A toothed belt turns the hollow input shaft of a robot's forearm reducer. This is the pulley on that shaft; distances are from the shaft's free end.
- Shaft: 38 mm diameter, with a flat 0.75 mm deep that runs 23 mm in from the end. The reducer's body begins at 27 mm.
- Belt: HTD 5M, 9 mm wide, its middle at 6.5 mm. The motor's pulley has 36 teeth and two flanges, and the ratio is 1:1.
- Torque: 1.3 N m running, 3.8 N m at peak, both ways.
- Fitting: the reducer goes into its housing with the pulley already on, through an 85 mm bore. The belt is slipped on afterwards from the shaft's free end.
- Indoors, behind covers. 200 a year.

With 36 teeth the pulley is 56 mm across, so it passes the 85 mm bore, and 7 mm of metal remains between the grooves and the shaft. It has no flanges: the belt has to slip on over the free end, and the motor's pulley guides it. The toothed part is 13 mm wide, 2 mm more than the belt on each side.

Behind the teeth a hub of 50 mm, 9 mm long, takes one M4 set screw on the shaft's flat. At peak the flat bears on the edge of the screw's 2.5 mm tip with 3.8 / 0.00125 ≈ 3,000 N, less than half of what 5 mm of M4 thread in 6061 holds. The whole pulley is 22 mm long and ends 5 mm short of the reducer's body.

The belt pulls only about 130 N, so 6061 is strong enough. The blank is turned from bar and the grooves are milled.

The part in CadQuery (millimetres):

```python
"""Axis 4 pulley. The shaft's free end is at z = -35 and the reducer lies toward +z; z = 0 is the reducer's mounting face."""

import math
import cadquery as cq

INPUT_4_END = -35
INPUT_4_D = 38

teeth = 36
pitch = 5
bore = INPUT_4_D
z0 = INPUT_4_END           # the toothed width
z1 = INPUT_4_END + 13
screw = (4, INPUT_4_END + 17.5)        # set screw: size, z
hub = (50, 9)
lead = 0.3

HTD = (1.14, 3.1, 2.1)     # pitch less outside diameter, groove width and depth
less, width, depth = HTD
pulley_d = teeth * pitch / math.pi - less

r = pulley_d / 2
hub_r = hub[0] / 2
bore_r = bore / 2
end = z1 + hub[1]

pulley = (
    cq.Workplane("XZ")
    .polyline([
        (r - lead, z0), (r, z0 + lead), (r, z1 - lead), (r - lead, z1),
        (hub_r, z1), (hub_r, end - lead), (hub_r - lead, end),
        (bore_r + lead, end), (bore_r, end - lead), (bore_r, z0 + lead), (bore_r + lead, z0),
    ])
    .close()
    .revolve(360, (0, 0), (0, 1))
)

# round-bottomed tooth grooves, open at the outside
groove_length = 8
grooves = (
    cq.Workplane("XY", origin=(0, 0, z0))
    .polarArray(r - depth + groove_length / 2, 0, 360, teeth)
    .slot2D(groove_length, width)
    .extrude(z1 - z0)
)

# set screw hole, through the hub's wall into the bore
set_screw_hole = (
    cq.Workplane("YZ", origin=(bore_r - 1, 0, screw[1]))
    .circle(screw[0] / 2)
    .extrude(hub_r - bore_r + 2)
)

result = pulley.cut(grooves).cut(set_screw_hole)
```
